A robot's shank has screw holes in its side that a technician needs now and then. Design the panel that hides them on the side facing the robot's left; both legs take the same one.

Measure from the knee's axis and the shank's middle plane. Two 9.2 mm holes lie 31 mm behind the axis, 136 and 176 mm below it. The painted metal skin is smoothly curved. Its crown stands 46 mm out from the middle plane at 110 mm below the knee, 48 at 150, 47 at 188 and 42 at 220. At mid-calf the skin runs from 39 mm before the axis to 70 behind.

The panel carries no load, but it gets knocked by furniture and must come off without marking the paint. 800 a year, indoors.

The panel only has to follow a curved skin and cover two holes, so a thin moulding does it: PC-ABS, 1.5 mm thick, which stands knocks. Its inner face copies the shank's surface at a distance of 0.15 mm, the thickness of a peelable tape. Tape needs no screws of its own and leaves the paint whole.

The outline is a six-sided shield about 132 mm high and 60 wide, with 12 mm corners. It reaches well past both screw holes, so the tape has a broad border to hold on. The edges lean inward by 1.5 mm in 50, which lets the panel leave a plain two-part tool that opens sideways. There are no ribs or clips; behind a panel this close to the metal there is no room for them.

CAD program (build123d, mm):

```python
"""Calf panel left."""

import math
from functools import cache
from build123d import *

DRAFT = 1.5
GLUE = 0.15  # thickness of the tape under the panel
Z = Vector(0, 0, 1)
SIDE = Plane.YZ
SHANK_ROWS = ((-55, -19, 19, -22, 22, 2.6), (-66, -30, 30, -31, 33, 2.6), (-84, -40, 40, -36, 53, 3), (-110, -46, 46, -38, 69, 3.5), (-150, -48, 48, -39, 70, 3.4),
              (-188, -47, 47, -36, 70, 3.4), (-220, -42, 42, -29, 69, 3.4), (-255, -37, 37, -17, 67, 3.3), (-300, -36, 36, -9, 65, 3.4), (-340, -37, 37, -8, 65, 3.8), (-382, -37, 37, -8, 65, 3.8))
CALF_PANEL, CALF_PANEL_T = ((14, -84), (-12, -104), (-10, -170), (28, -232), (48, -196), (48, -116)), 1.5


def polar(d, angles):
    return [(d / 2 * math.cos(math.radians(a)), d / 2 * math.sin(math.radians(a))) for a in angles]


def grown(corners, by):
    """A polygon with its sides moved outward, anticlockwise."""
    points = [Vector(*c) for c in corners]
    if sum(a.cross(b).Z for a, b in zip(points, points[1:] + points[:1])) < 0:
        points.reverse()
    normals = [(b - a).normalized().cross(Z) for a, b in zip(points, points[1:] + points[:1])]
    return [p + (m + n) * (by / (1 + m.dot(n))) for p, m, n in zip(points, normals[-1:] + normals, normals)]


def profile(corners, radius=0, grow=0):
    with BuildSketch() as sketch:
        Polygon(*grown(corners, grow), align=None)
        if radius:
            fillet(sketch.vertices(), radius)
    return sketch.face()


def prism(plane, start, end, corners, radius=0, grow=0, flare=0):
    """A polygon with round corners, extruded between two levels of the plane; flare widens it toward the end."""
    first = plane.offset(start) * profile(corners, radius, grow)
    if flare:
        return Solid.make_loft([first.outer_wire(), (plane.offset(end) * profile(corners, radius, grow + flare)).outer_wire()], ruled=True)
    return Solid.extrude(first, plane.z_dir * (end - start))


def half_section(row, axis, side, mid):
    """Half the outline of a row, on one side of the parting at x = mid or y = mid. Fullness 2 is an ellipse and 5 nearly square."""
    z, x0, x1, y0, y1, n = row
    a0, a1, high = (y0, y1, (x1 if side > 0 else x0) - mid) if axis == "x" else (x0, x1, (y1 if side > 0 else y0) - mid)
    k, centre, half = (8 * 2 ** (-1 / n) - 4) / 3, (a0 + a1) / 2, (a1 - a0) / 2
    leaning = half - min(k * abs(high) * math.tan(math.radians(DRAFT)), half / 8)
    poles = [(half, 0), (leaning, k), (k * leaning, 1), (-k * leaning, 1), (-leaning, k), (-half, 0)]
    poles = [(mid + high * b, centre + a, z) if axis == "x" else (centre + a, mid + high * b, z) for a, b in poles]
    return Wire([Edge.make_bspline(poles, [0, 0, 0, 0, 1, 1, 2, 2, 2, 2], 3), Edge.make_line(poles[-1], poles[0])])


def even(rows, count=26):
    """Rows at even steps, on curves that pass through the given ones without overshooting."""
    steps = [math.hypot(b[0] - a[0], max(abs(v - u) for u, v in zip(a[1:5], b[1:5]))) for a, b in zip(rows, rows[1:])]
    rates = [[(v - u) / h for u, v in zip(a, b)] for a, b, h in zip(rows, rows[1:], steps)]
    slopes = [rates[0], *([2 * p * q / (p + q) if p * q > 0 else 0 for p, q in zip(a, b)] for a, b in zip(rates, rates[1:])), rates[-1]]
    for i in range(count):
        s, k = i * sum(steps) / (count - 1), 0
        while k < len(steps) - 1 and s > steps[k]:
            s, k = s - steps[k], k + 1
        t, h = s / steps[k], steps[k]
        yield [(1 + 2 * t) * (1 - t) ** 2 * a + t * (1 - t) ** 2 * h * p + t * t * (3 - 2 * t) * b + t * t * (t - 1) * h * q
               for a, b, p, q in zip(rows[k], rows[k + 1], slopes[k], slopes[k + 1])]


@cache
def lofted(rows, axis, side, inset=0, mid=0, barrel=False):
    """One half of a smooth body through rows. With inset it lies that far under the skin, and runs past the parting and the open ends.
    barrel closes it beyond the last row, round about the joint's axis there."""
    if inset:
        near = [(rows[max(k - 1, 0)], rows[min(k + 1, len(rows) - 1)]) for k in range(len(rows))]
        rows = [[r[0], *(r[i] + inset * math.hypot(1, min(abs((b[i] - a[i]) / (b[0] - a[0])), 1.5)) * (1 if i % 2 else -1) for i in range(1, 5)), r[5]] for r, (a, b) in zip(rows, near)]
        past = math.copysign(0.2, rows[-1][0] - rows[0][0]) * inset
        rows[0][0] -= past
        rows[-1][0] += 0 if barrel else past
    if barrel:
        z, x0, x1, y0, y1, n = rows[-1]
        (a0, a1), (b0, b1) = ((y0, y1), (x0, x1)) if axis == "x" else ((x0, x1), (y0, y1))
        centre, radius, rows = (a0 + a1) / 2, (a1 - a0) / 2, list(rows)
        for c, s in polar(2, range(12, 85, 12)):
            full = (1 - s ** n) ** (1 / n)
            a, b = (centre - radius * c, centre + radius * c), (mid + (b0 - mid) * full, mid + (b1 - mid) * full)
            rows.append((z + math.copysign(radius * s, z - rows[0][0]), *(b + a if axis == "x" else a + b), n - (n - 2) * 0.6 * s * s))
    body = Solid.make_loft([half_section(r, axis, side, mid - side * inset * 0.2) for r in even(rows)])
    return Solid(Shell([Face(face.outer_wire()) if face.is_planar else face for face in body.faces()]))


side = 1

with BuildPart() as panel:
    add(lofted(SHANK_ROWS, "x", side, -GLUE - CALF_PANEL_T))
    add(prism(SIDE, side * 10, side * 60, CALF_PANEL, 12, 1, flare=-1.5), mode=Mode.INTERSECT)
    add(lofted(SHANK_ROWS, "x", side, -GLUE), mode=Mode.SUBTRACT)

result = panel.part
```
